The torch cable (28 mm) and a 5 mm sensor lead pass through the robot's last joint. They bend sharply just behind it and chafe on the steel bore each time the wrist moves. Give them something kinder to run on, with at least 40 mm clear.

Two steel parts, screwed together, form the bore. Measure from their joint.
- Toward the tool: the flange, 46 mm in bore and 31 mm long. Next to the joint it has a recess 48 mm across and 2 mm deep. The torch holder, 44 mm in bore, closes its front.
- Toward the arm: the hollow gear, 46 mm in bore, which ends 31 mm back. Its face stays 0.2 mm clear of the flange, because the screws clamp a bearing between the two. Behind it is open space, where the cable bends over the edge.

Both parts turn together by ±210°. Whatever you fit must not wander out, and should be replaceable. Annual quantity 300.

Acetal slides well against a cable sheath and can be turned to a thin wall, so the liner costs little of the bore. It is 44 mm inside, level with the torch holder, and 45.9 mm outside. The wall is 0.95 mm, which is enough because steel supports it nearly all the way.

The cable would drag a plain sleeve out. A collar 47.8 mm across and 2 mm thick therefore sits in the flange's recess and is trapped, with 0.2 mm of play, when the two steel parts are screwed together. It needs no glue, and a worn liner comes out once the joint is opened.

At the rear the liner stands 2 mm beyond the gear, so the bending cable lies on plastic and not on the steel edge. At the front it stops 0.5 mm short of the flange's face, so that it never holds the torch holder off its seat. The bore's ends are chamfered by 0.4 mm.

CAD program (build123d, mm):

```python
"""J6 liner. z counts from the wrist's centre, with the tool toward -z; the joint of the two steel parts lies at z = -84."""

from build123d import *

FLANGE_Z = -115  # wrist centre to the tool face
WRIST_TOP = -54
WRIST_JOINT = -87
FLANGE_BORE = 44
LINER_SEAT, LINER_COLLAR = 46, (48, 2)  # the liner keeps the torch cable from chafing; a recess traps its collar


def point(axis, level, at=(0, 0)):
    u, v = at
    return Vector(*{"X": (level, u, v), "Y": (u, level, v), "Z": (u, v, level)}[axis[-1]])


def turned(axis, profile, at=(0, 0)):
    """A revolve of (radius, level) corners."""
    corners = [point(axis, level, (at[0] + r, at[1])) for r, level in profile]
    return Solid.revolve(Face(Wire.make_polygon(corners)), 360, Axis(point(axis, 0, at), point(axis, 1)))


GEAR_JOINT = WRIST_JOINT + 3


def chamfered(profile):
    corners = []
    for before, (r, z, *size), after in zip(profile[-1:] + profile, profile, profile[1:] + profile[:1]):
        steps = [Vector(p[0] - r, p[1] - z).normalized() * size[0] for p in (before, after)] if size else [Vector()]
        corners += [(round(r + step.X, 3), round(z + step.Y, 3)) for step in steps]
    return corners


def turn(profile):
    """Revolves a half section into the part being built."""
    add(turned("Z", profile))


LINER_R, LINER_COLLAR_R, LINER_ENDS = LINER_SEAT / 2 - 0.05, LINER_COLLAR[0] / 2 - 0.1, (FLANGE_Z + 0.5, WRIST_TOP + 3)
J6_LINER = chamfered([(FLANGE_BORE / 2, LINER_ENDS[0], 0.4), (LINER_R, LINER_ENDS[0], 0.3), (LINER_R, GEAR_JOINT - LINER_COLLAR[1]),
                      (LINER_COLLAR_R, GEAR_JOINT - LINER_COLLAR[1]), (LINER_COLLAR_R, GEAR_JOINT), (LINER_R, GEAR_JOINT),
                      (LINER_R, LINER_ENDS[1], 0.3), (FLANGE_BORE / 2, LINER_ENDS[1], 0.4)])

with BuildPart() as liner:
    turn(J6_LINER)

result = liner.part
```
